Inside a clockwork toy's motor this pinion of 10 teeth turns the road axle at three times the speed of the 30-tooth wheel that drives it, and it also carries a second 30-tooth wheel. Along the axle from the motor's middle plane: the driving wheel (module 0.6, 20 degrees, profile shift -0.4, 12 mm centres) lies at 1.25 to 2.05 mm; the carried wheel, 0.8 mm thick with a hexagon hole 4.26 mm across flats, lies at -2.33 to -1.53 mm; the 3 mm axle has a 4 mm shoulder at -2.78 mm, followed by a knurl 3.1 mm in diameter and 2.5 mm long; and the motor plate's inner face is at 6.5 mm. If a child forces the wound key while holding the wheels, the axle sees 31 N mm; 100,000 are needed a year, for dry rooms.

Ten teeth of module 0.6 would be undercut as standard, so the profile is shifted by +0.4. That cancels the wheel's -0.4 and keeps the 12 mm centres. The root still leaves 0.97 mm of metal round the bore.

At 31 N mm the tooth force is 31 / 3 = 10 N on a wheel 0.8 mm thick, which is light work for brass C260. Brass also cold-forms well, and teeth, boss and spigot come out as one piece.

The teeth are 4 mm long and reach past the driving wheel on both sides. A hexagon spigot, 4.2 mm across flats, takes the second wheel and is riveted over it, so the wheel cannot slip round.

The 3.04 mm bore slides freely along the axle and grips only on the knurl, by 0.06 mm, until the riveted end meets the shoulder. A 4.4 mm boss at the other end reaches to 6.35 mm and leaves 0.15 mm of end play to the plate.

The model, in CadQuery:

```python
"""Axle pinion, along y. Its y = 0 is where the carried wheel meets the teeth, at -1.53 mm (THIRD_Y) from the motor's middle plane."""

import math
import cadquery as cq

MODULE, PRESSURE_ANGLE, SHIFT, BACKLASH = 0.6, 20, 0.4, 0.06
PINION_TEETH = 10
WHEEL_T = 0.8
END_PLAY = 0.15
LEAD = 0.3
INSIDE = 6.5
FLOAT = INSIDE - END_PLAY
AXLE_D = 3
SLIP = 0.04
PINION_FACE, PINION_BOSS, PINION_HEX, PINION_STAKE = 4, (4.4, 0.3), 4.2, (5.4, 0.45)
SECOND_Y, STAR_Y = FLOAT - PINION_BOSS[1] - PINION_FACE, -FLOAT + PINION_STAKE[1] + WHEEL_T  # where each wheel meets its pinion's teeth
THIRD_Y = (SECOND_Y + STAR_Y) / 2


def side(y):
    """The workplane at y, with the product's x and z as its axes; a negative extrusion goes toward +y."""
    return cq.Workplane("XZ", origin=(0, y, 0))


def polar(radius, angle, centre=(0, 0)):
    return (centre[0] + radius * math.cos(math.radians(angle)), centre[1] + radius * math.sin(math.radians(angle)))


def turned(profile):
    """A round piece from its (radius, y) profile."""
    return cq.Workplane("XY").polyline(profile).close().revolve(360, (0, 0, 0), (0, 1, 0))


def tooth_flank(teeth, shift):
    """(radius, half angle) up an involute flank, from the root to the tip."""
    pitch, alpha = MODULE * teeth / 2, math.radians(PRESSURE_ANGLE)
    base, root, tip = pitch * math.cos(alpha), pitch + MODULE * (shift - 1.25), pitch + MODULE * (shift + (0.9 if shift > 0 else 1))  # a pinion's tips are shortened
    involute = lambda a: math.tan(a) - a
    half = (MODULE * (math.pi / 2 + 2 * shift * math.tan(alpha)) - BACKLASH) / (2 * pitch) + involute(alpha)
    start = max(base, root + 0.1)
    return [(r, math.degrees(half - involute(math.acos(min(base / r, 1))))) for r in (root, start, (start + tip) / 2, tip)]


def gear(teeth, shift):
    """A spur gear's outline, with a tooth on +x."""
    flank = tooth_flank(teeth, shift)
    outline = side(0).moveTo(*polar(flank[0][0], -flank[0][1]))
    for k in range(teeth):
        up, down = ([polar(r, 360 * k / teeth + way * a) for r, a in flank] for way in (-1, 1))
        outline = (
            outline.lineTo(*up[1])
            .threePointArc(up[2], up[3])
            .lineTo(*down[3])
            .threePointArc(down[2], down[1])
            .lineTo(*down[0])
        )
        if k < teeth - 1:
            outline = outline.lineTo(*polar(flank[0][0], 360 * (k + 1) / teeth - flank[0][1]))
    return outline.close()


def spigot_end(bore, sheet, staked):
    """y of the end of a hexagon spigot that passes a sheet from y = 0 down, and is riveted over it."""
    hexagon = math.sqrt(3) / 2 * PINION_HEX ** 2 - math.pi * bore ** 2 / 4
    return -sheet - PINION_STAKE[1] * (1 if staked else math.pi * (PINION_STAKE[0] ** 2 - bore ** 2) / 4 / hexagon)


def spigot(bore, sheet, staked):
    corners = [polar(PINION_HEX / math.sqrt(3), 30 + 60 * k) for k in range(6)]
    piece = side(0).polyline(corners).close().extrude(-spigot_end(bore, sheet, staked))
    if staked:
        piece = piece.union(side(-sheet).circle(PINION_STAKE[0] / 2).extrude(PINION_STAKE[1]))
    return piece


def bore_wall(bore, start, end):
    """The profile of a bore with a lead-in at each mouth."""
    return [(bore / 2 + 0.2, start), (bore / 2, start + LEAD), (bore / 2, end - LEAD), (bore / 2 + 0.2, end)]


def bored(bore, start, end):
    return turned([(0, start), *bore_wall(bore, start, end), (0, end)])


staked = True
bore = AXLE_D + SLIP
end = FLOAT - THIRD_Y

result = (
    gear(PINION_TEETH, SHIFT)
    .extrude(-PINION_FACE)
    .union(side(PINION_FACE).circle(PINION_BOSS[0] / 2).extrude(PINION_FACE - end))
    .union(spigot(bore, WHEEL_T, staked))
    .cut(bored(bore, spigot_end(bore, WHEEL_T, staked), end))
)
```
